Two cranks in each contactor swing on short shafts, 16 degrees at a time for 10,000 operations, without regreasing. A shaft runs in two dry composite bushes of 20 mm bore, which reach from 20.5 to 32 mm on either side of its middle; between them sits a crank hub 40 mm long, with plates 11.4 mm either side of the middle and an 8 mm pin hole across its centre. The crank presses with 4 kN across the shaft. The shaft is pushed in from one end when hub and bushes are already in place. That makes 1,000 shafts a year.

A plain pin, the same all along, can be pushed through bushes and hub in one go. It is 64 mm long, ending level with the bushes.

Dry bushes want a hard, smooth partner, so the C45 bar is turned, ground to 19.97 mm and given 3 micrometres of chrome. Each bush takes 2,000 / (20 x 11.5) = 8.7 MPa.

The 8 mm cross hole at the middle takes the pin that ties shaft to hub. That is also the weakest section. If the load came only from the plates, with no help from the hub's length, bending there would be 2,000 N x 14.9 mm, or about 95 MPa with the hole in its worst direction. C45 carries that.

Chamfers of 1.2 mm at both ends lead the shaft in, so it does not scrape the bushes' lining.

CAD program (build123d, mm):

```python
"""Crank shaft."""

from build123d import *

RUNNING = 0.03
SHAFT_D = 20
SHAFT_END = 32
HUB_PIN = 8
UP = (Align.CENTER, Align.CENTER, Align.MIN)
RIGHT = (1, 0, 0)
BACK = (0, 1, 0)


def at(point, way):
    """A place whose z axis points that way."""
    return Location(Plane(origin=point, x_dir=(0, way[0], 0) if way[0] else RIGHT, z_dir=way))


def shaft_bar(end):
    with BuildPart() as bar:
        with Locations(at((0, -SHAFT_END, 0), BACK)):
            Cylinder((SHAFT_D - RUNNING) / 2, SHAFT_END + end, align=UP)
        chamfer(bar.edges().filter_by(GeomType.CIRCLE), 1.2)
    return bar.part


with BuildPart() as bar:
    add(shaft_bar(SHAFT_END))
    Hole(HUB_PIN / 2)

result = bar.part
```
